A film reel must not run on when the film stops. Friction between a fixed felt ring and a member turning with the reel's shaft provides the drag.

Distances run along the shaft from the felt's face.
- Shaft: 17 mm diameter
- Key: 5 mm wide, 16 mm long, from 1.5 to 17.5 mm, its top 10.5 mm from the shaft's axis
- Felt ring: 37 mm inside, 51 mm outside, 4 mm thick
- A coil spring, 20 mm inside and 24 mm outside, pushes toward the felt with 46 N
- The member must slide as the felt wears, and pass on 0.3 N m
- 27 mm of shaft is free for it
- Dry indoor air with some dust; 300 a year

This is a flanged hub, turned in one piece from free-cutting steel, with the keyway broached afterwards.

The flange is 52 mm across, so it covers the whole felt and wears it evenly. At 5 mm thick it stays flat under 46 N. The hub behind it is 32 mm in diameter, which seats the 24 mm spring and leaves 5.2 mm of metal over the keyway.

Sliding matters more than a close fit. The bore is 17.1 mm, the keyway 5.1 mm wide, and its floor clears the key by 0.3 mm. The hub is 22 mm long: it covers the key's end through all 4 mm of felt, guides the disc squarely and leaves 5 mm of the free shaft. A 19 mm hub would cover the whole key only while the felt is new: after 1.5 mm of wear the key's end would come out of the hub, and since its top stands 10.5 mm from the axis and the spring's inside only 10 mm, the spring could catch on it and no longer press the disc. At the shaft's surface the key carries only 0.3/0.0085 = 35 N. Zinc plating protects the disc, with the working fits masked.

The model, in build123d:

```python
"""Brake disc. Slides on its key. A spring, set by a collar, presses it on a felt ring, so that the reel does not run on."""

from build123d import *

ADD = Mode.ADD
CUT = Mode.SUBTRACT


def block(x0, x1, y0, y1, z0, z1, mode=ADD):
    with Locations((x0, y0, z0)):
        Box(x1 - x0, y1 - y0, z1 - z0, align=(Align.MIN,) * 3, mode=mode)


def outline(points):
    """A polygon; a third number rounds that corner."""
    with BuildSketch() as sketch:
        Polygon(*[p[:2] for p in points], align=None)
        for u, v, r in (p for p in points if len(p) > 2 and p[2]):
            fillet(sketch.vertices().sort_by_distance((u, v, 0))[0], r)
    return sketch.sketch


def turned(points, mode=ADD):
    """A profile (radius, z) revolved about z; a third number chamfers that corner."""
    corners = []
    for a, p, b in zip([points[-1], *points], points, [*points[1:], points[0]]):
        ends = [Vector(p[:2]) + (Vector(q[:2]) - Vector(p[:2])).normalized() * p[2] for q in (a, b)] if len(p) > 2 else [Vector(p)]
        corners += [(e.X, e.Y) for e in ends]
    revolve(Plane.XZ * outline(corners), Axis.Z, mode=mode)


BRAKE_L = 22  # covers the key's end, at 17.5, until all 4 of the felt is worn away
KEY_W = 5
KEYWAY = 10.8

with BuildPart() as part:
    turned([(8.55, 0, 0.3), (26, 0, 0.5), (26, 5, 0.5), (16, 5), (16, BRAKE_L, 0.5), (8.55, BRAKE_L, 0.3)])
    block(0, KEYWAY, -KEY_W / 2 - 0.05, KEY_W / 2 + 0.05, 0, BRAKE_L, CUT)

result = part.part
```
